A free-standing crane stands on four detachable legs. This is the main member of the leg that ends in a levelling jack; 30 are needed a year.

Datum: the axis of the leg's lower pin, 190 mm above the floor.
- A sleeve of 44.75 mm outside diameter crosses the member on the datum.
- A 10 mm plate lies on each flank; the whole goes between two hub cheeks 121.5 mm apart.
- The hub's upright face is 80 mm inboard. Its base disc lies 98 mm below the datum, out to 115 mm outboard.
- The member falls 3 degrees outward. It ends 1,300 mm out, against an upright end plate.
- The jack's axis is 1,375 mm out and pushes up with 16 kN in the crane's overload test.
- The flank plates end 82 mm outboard of the datum.
- Wet, dusty hall.

Bending decides the section. Just beyond the flank plates the moment is 16 kN × 1.293 m = 20.7 kN m. A 160 × 100 × 6 rectangular tube in S355, stood on edge, has about 122 cm³ of section modulus, so it sees 170 MPa, half its yield. The 100 mm width leaves 1.5 mm of play between the cheeks once both plates are on.

The tube is sawn from stock. Its tip is cut 3 degrees off square, so that it stands upright against the end plate while the leg falls. The tail runs 65 mm behind the pin and is cut square; its lower corner still clears the hub by more than 10 mm.

One 45 mm hole passes through both side walls for the sleeve. It lies at mid-height, where bending stress is lowest, and leaves 42.5 mm of wall to the tail end. It is drilled in a jig, because the leg's other pin hole is later located from the sleeve.

A 12 mm hole through the middle of the underside, 25 mm short of the tip, drains the tube. Its high tail is open and the end plate closes its low tip, so without the hole water could stand there up to 70 mm deep and rust the walls from inside; with it, about 1 mm stays. Only the lower wall is drilled, so that no water comes in from above. The bending there is small: 16 kN × 0.1 m = 1.6 kN m, a thirteenth of that at the flank plates.

CAD program (FreeCAD, mm):

```python
"""Jack leg tube, along x from the lower pin's axis, z up. Drawn level; as fitted it falls 3 degrees toward +x."""

import math
import FreeCAD as App
import Part
from FreeCAD import Vector

LEG_W, LEG_H, LEG_R, LEG_FALL = 100, 160, 12, 3
LEG_WALL, LEG_TAIL = 6, 65
JACK_LEG_REACH = 1480
PIN_R = 180
SLEEVE_D = 45
LEG_DRAIN_D, LEG_DRAIN_AT = 12, 25  # the drain hole, and its distance from the underside's tip
Y, Z = Vector(0, 1, 0), Vector(0, 0, 1)


def rounded_bar(width, height, radius, start, length):
    """A bar along x with its four long edges rounded."""
    bar = Part.makeBox(length, width, height, Vector(start, -width / 2, -height / 2))
    return bar.makeFillet(radius, [e for e in bar.Edges if e.BoundBox.XLength > length / 2])


def hollow_section(width, height, radius, wall, start, length):
    outer = rounded_bar(width, height, radius, start, length)
    inner = rounded_bar(width - 2 * wall, height - 2 * wall, radius - wall, start, length)
    return outer.cut(inner)


def leg_length(reach):
    return (reach - PIN_R) / math.cos(math.radians(LEG_FALL))


reach = JACK_LEG_REACH

length = leg_length(reach)
tube = hollow_section(LEG_W, LEG_H, LEG_R, LEG_WALL, -LEG_TAIL, LEG_TAIL + length + LEG_H)

# the mitre at the far end
waste = Part.makeBox(2 * LEG_H, 2 * LEG_W, 2 * LEG_H, Vector(0, -LEG_W, -LEG_H))
waste.Placement = App.Placement(Vector(length, 0, 0), App.Rotation(Y, -LEG_FALL))
tube = tube.cut(waste)

sleeve_hole = Part.makeCylinder(SLEEVE_D / 2, LEG_W + 2, Y * -(LEG_W / 2 + 1), Y)
tip = length + LEG_H / 2 * math.tan(math.radians(LEG_FALL))  # the mitre makes the underside longer
drain_hole = Part.makeCylinder(
    LEG_DRAIN_D / 2, LEG_WALL + 2, Vector(tip - LEG_DRAIN_AT, 0, -LEG_H / 2 - 1), Z
)  # through the lower wall only
tube = tube.cut(sleeve_hole).cut(drain_hole)

result = tube
Part.show(result)
```
